A small servo motor drives each wrist axis of a robot through this pinion. Measure from the motor's flange, along its shaft.
- Shaft: 14 mm in diameter, from a 17 mm shoulder at 4 mm to its end at 30 mm. It has a 5 mm key and an M5 thread in the end.
- Keys differ slightly from motor to motor, yet the joint must have no play when the torque reverses.
- Mate: 39 teeth, module 1, 20°, centres 32.5 mm, teeth at 20.5 to 30 mm.
- The pinion is already on the motor when that is fitted, and passes through a 32 mm hole in a 12 mm plate.
- Peak torque 5.7 N m, up to 6,000 rpm, in oil.
- Three to a robot, 9,000 a year.

Play-free drive and a loose key don't go together, so I let friction carry the torque. The pinion is 26.5 mm long and ends 0.5 mm beyond the shaft. A screw and washer on the shaft's end can then press it against the shoulder. With 6 kN and a friction of 0.14 at a mean radius of 7.75 mm, the grip is 6.5 N m, above the 5.7 N m peak. The washer bridges the 14 mm bore, so it must be 18 mm wide, 3 mm thick and hardened to 300 HV. A soft one of 2 mm dishes at about 3 kN and sinks onto the shaft's end, and the grip is then only some 3.3 N m. The keyway is 5.06 mm wide, slides over any key and is only a safeguard.

The centres give 26 teeth and a tip diameter of 28 mm, which passes the 32 mm hole with 2 mm all round. The teeth run from 20 to 30.5 mm and cover the mate's full width. Behind them the sleeve is 23 mm, just under the root circle, so the hob can run out over it.

Above the keyway just over 2 mm of metal is left under the teeth. I use 16MnCr5, hobbed, broached and case hardened, with the bore ground last.

The part in CadQuery (millimetres):

```python
"""Spur pinion."""

from math import acos, cos, degrees, pi, radians, sin, tan

import cadquery as cq

BACKLASH = 0.05  # of the module, off each tooth
SHAFT_SHOULDER = 4
FREE_KEY_FIT = 0.06

module, count = 1, 26
low, high = 20, 30.5
hub_d, shaft = 23, 14
lead = 0.3
keyway_w, keyway_reach = 5 + FREE_KEY_FIT, 9.3

tip_d = module * (count + 2)
pitch_r, pressure = module * count / 2, radians(20)
base_r, root_r, tip_r = pitch_r * cos(pressure), pitch_r - 1.25 * module, pitch_r + 1.1 * module
start_r = max(base_r, root_r)
middle_r = (start_r + pitch_r + tip_r) / 3


def polar(r, angle):
    return (r * cos(radians(angle)), r * sin(radians(angle)))


def half_tooth(r):
    roll = acos(min(base_r / r, 1))
    return degrees((pi / 2 - BACKLASH) * module / (2 * pitch_r) + tan(pressure) - pressure - tan(roll) + roll)


def flank(r, side, tooth):
    return polar(r, 360 * tooth / count + side * half_tooth(r))


def gaps():
    """Involute teeth of 20 degrees between two heights; one stands on +x."""
    outline = cq.Workplane("XY", origin=(0, 0, low)).circle(tip_r + 1).moveTo(*flank(root_r, 1, -1))
    for k in range(count):
        outline = (
            outline.lineTo(*flank(root_r, -1, k))
            .lineTo(*flank(start_r, -1, k))
            .threePointArc(flank(middle_r, -1, k), flank(tip_r, -1, k))
            .lineTo(*flank(tip_r, 1, k))
            .threePointArc(flank(middle_r, 1, k), flank(start_r, 1, k))
            .lineTo(*flank(root_r, 1, k))
        )
    return outline.close().extrude(high - low)


# Every outer corner has a lead-in
blank = (
    cq.Workplane("XZ")
    .polyline([
        (hub_d / 2 - lead, SHAFT_SHOULDER),
        (hub_d / 2, SHAFT_SHOULDER + lead),
        (hub_d / 2, low),
        (tip_d / 2 - lead, low),
        (tip_d / 2, low + lead),
        (tip_d / 2, high - lead),
        (tip_d / 2 - lead, high),
        (shaft / 2 + lead, high),
        (shaft / 2, high - lead),
        (shaft / 2, SHAFT_SHOULDER + lead),
        (shaft / 2 + lead, SHAFT_SHOULDER),
    ])
    .close()
    .revolve(360, (0, 0, 0), (0, 1, 0))
)

# A slot toward +x that reaches so far from the axis
keyway = (
    cq.Workplane("XY", origin=(0, 0, SHAFT_SHOULDER))
    .box(keyway_reach, keyway_w, high - SHAFT_SHOULDER, centered=(False, True, False))
)

result = blank.cut(gaps()).cut(keyway)
```
